- Holds motor and gears under a robot's 3 mm deck; built by a pupil with pliers and screwdriver.
- Datum: output axis at the case's mid-width. The deck's underside is 11 mm above; y runs rearward.
- Output axis: 4.4 mm nylon journals in both sides. Second axis, y = 12.5: a plain 2 mm shaft. Gears up to 19.2 mm across need 28 mm between the sides.
- Motor, on the mid-plane at axis height: 20 mm can, 15 mm over its upright side flats, 25 mm long, front at y = 28.5, a 6 mm boss at each end.
- Deck slots, 5.2 × 3 mm, at 8 mm either side, y = −12.
- M2 screws: one at mid-width, y = −6.5; one 10.5 mm outboard, y = 25.5. On the robot's right, two more 10.5 mm inboard, y = 6.5 and 25.5.
- Stall torque 129 mN·m.
- 40,000 a year, one part for both sides.

Gear centres must come out right without any setting by the pupil. One stamping of 1 mm steel therefore carries everything, with all its holes pierced in the same die before the walls are folded. Zinc protects it.

The base lies against the deck. The 20 mm can rests on it, which puts the motor at axis height, and the largest gear clears it by 0.4 mm. The walls stand 28 mm apart inside and are pierced 4.55 mm for the journals and 2.1 mm for the plain shaft.

Tabs cut from the base hold the motor lengthwise: a fork 11 mm wide takes the front boss, and a small stop stands 0.3 mm behind the can. Two clips, 8 mm wide, rise along the flats. Their tips are folded over the can with pliers.

Two more tabs, 5 mm wide, point up into the deck's slots and locate the case. Its five screw holes are symmetrical about the mid-plane, so one part serves both sides.

The part in build123d (millimetres):

```python
"""Gear case, drawn upside down: the base's deck side lies on z = 0, the output axis at y = 0, z = 11.

The clips are shown folded over the motor; they leave the die straight (folded = False).
"""

import math
from build123d import *

RIGHT, LEFT = SIDES = (-1, 1)
PLAY = 0.1  # around the motor's boss
ROOM = 0.3  # between a stamping and what it holds
M2_CLOSE_HOLE = 2.2
SLEEVE_D = 4.4
STEEL_T = 1
CASE_X, CASE_W, CASE_H, CASE_FRONT = 24, 30, 17.5, -10.5
CASE_WALL_END, CASE_WIDE_END, CASE_END = 22, 33, 58
CASE_R, CASE_CORNER_R = 0.5, 1
CASE_SCREWS = ((0, -6.5), (10.5, 25.5))  # u (outboard from mid-width), y
KEY_U = 8
KEY_W = 5
KEY_H = 2.5
KEY_Y = CASE_FRONT - 2 * CASE_R - STEEL_T / 2
MOTOR_D = 20
MOTOR_FLATS = 15
MOTOR_L = 25
MOTOR_BOSS_D = 6
MOTOR_Y = 28.5  # front of the can
SHAFT_DROP = STEEL_T + MOTOR_D / 2
FORK_W, FORK_H, STOP_W, STOP_H, LANCE_GAP = 11, 13, 6, 4.5, 1.2  # locate the motor
CLIP_Y, CLIP_W, CLIP_H, CLIP_ANGLE, CLIP_TIP = 42, 8, 17.85, 42, 3  # tips are folded over the motor with pliers
LAY_D = 2
RUN_FIT, WALL_FIT = 0.15, 0.1  # of the nylon journals and of the plain shaft in the walls
MODULE = 0.5
PINION_TEETH = 14
WHEEL_TEETH = 36
LAY_Y = MODULE * (PINION_TEETH + WHEEL_TEETH) / 2
WALL_U = CASE_W / 2 - STEEL_T
TRAY_AT = (-21, 16)
TRAY_HOLE_PITCH = 19
CELL_PITCH = 15


def bent_section(points, thickness, radius):
    """The section of a bent strip, from the corners of its middle line."""
    with BuildSketch() as section:
        with BuildLine():
            FilletPolyline(*points, radius=radius + thickness / 2)
        trace(line_width=thickness)
    return section.sketch


def clip_line(folded):
    """Middle line of one motor clip: up the motor's flat and, once folded, in over its can."""
    foot, knee = Vector(MOTOR_FLATS / 2 + STEEL_T / 2, STEEL_T / 2), Vector(MOTOR_FLATS / 2 + STEEL_T / 2, CLIP_H)
    return [foot, knee, knee + Vector(0, CLIP_TIP).rotate(Axis.Z, CLIP_ANGLE)] if folded else [foot, knee + Vector(0, CLIP_TIP)]


def lance_length(height):
    """Flat length of a tab of that height, from the start of its bend."""
    return height - CASE_R - STEEL_T + math.pi / 2 * (CASE_R + 0.4 * STEEL_T)


tray_screws = [(TRAY_AT[0] + CELL_PITCH / 2, TRAY_AT[1] + end * TRAY_HOLE_PITCH / 2) for end in (-1, 1)]  # through the deck and the right gear case
case_holes = sorted({(side * u, y) for side in SIDES for u, y in (*CASE_SCREWS, *[(CASE_X + x, y) for x, y in tray_screws])})
wall_holes = [(0, SLEEVE_D + RUN_FIT), (LAY_Y, LAY_D + WALL_FIT)]  # y, diameter
lances = [(MOTOR_Y + CASE_R, FORK_W, FORK_H), (MOTOR_Y + MOTOR_L + ROOM + STEEL_T + CASE_R, STOP_W, STOP_H)]  # y of the bend's start, width, height
folded = True

mid = STEEL_T / 2
wall, wide, neck = CASE_W / 2 - mid, WALL_U - CASE_R, MOTOR_FLATS / 2 - CASE_R
with BuildPart() as case:
    with BuildSketch() as base:
        with Locations((0, CASE_FRONT)):
            Rectangle(2 * wide, CASE_WIDE_END - CASE_FRONT, align=(Align.CENTER, Align.MIN))
            Rectangle(2 * neck, CASE_END - CASE_FRONT, align=(Align.CENTER, Align.MIN))
        fillet(base.vertices().filter_by(lambda v: v.Y > 0), CASE_CORNER_R)
    extrude(amount=STEEL_T)
    walls = bent_section([(-wall, CASE_H), (-wall, mid), (wall, mid), (wall, CASE_H)], STEEL_T, CASE_R)
    extrude(Plane.XZ.offset(-CASE_FRONT) * walls, CASE_WALL_END - CASE_FRONT, dir=(0, 1, 0))
    fillet(case.edges().filter_by(Axis.X).group_by(Axis.Z)[-1], CASE_CORNER_R)
    clips = bent_section([(-p.X, p.Y) for p in clip_line(folded)[::-1]] + [(p.X, p.Y) for p in clip_line(folded)], STEEL_T, CASE_R)
    extrude(Plane.XZ.offset(-CLIP_Y) * clips, CLIP_W / 2, both=True)
    for root, width, height in lances:  # tabs cut from the base stop the motor at both ends
        with Locations((0, root)):
            Box(width + 2 * LANCE_GAP, lance_length(height) + LANCE_GAP, STEEL_T, align=(Align.CENTER, Align.MAX, Align.MIN), mode=Mode.SUBTRACT)
        tab = root - CASE_R - mid
        extrude(Plane.YZ * bent_section([(root + mid, mid), (tab, mid), (tab, height)], STEEL_T, CASE_R), width / 2, both=True)
    with BuildSketch(Plane.XZ.offset(-MOTOR_Y)):  # seat of the motor's boss
        with Locations((0, (SHAFT_DROP + FORK_H) / 2)):
            SlotCenterToCenter(FORK_H - SHAFT_DROP, MOTOR_BOSS_D + 2 * PLAY, rotation=90)
    extrude(amount=STEEL_T, mode=Mode.SUBTRACT)
    for u in (-KEY_U, KEY_U):
        extrude(Plane.YZ.offset(u) * bent_section([(CASE_FRONT + mid, mid), (KEY_Y, mid), (KEY_Y, -KEY_H)], STEEL_T, CASE_R), KEY_W / 2, both=True)
    for y, diameter in wall_holes:
        with Locations(Location((0, y, SHAFT_DROP), (0, 90, 0))):
            Cylinder(diameter / 2, CASE_W, mode=Mode.SUBTRACT)
    with Locations(*case_holes):
        Hole(M2_CLOSE_HOLE / 2)

result = case.part
```
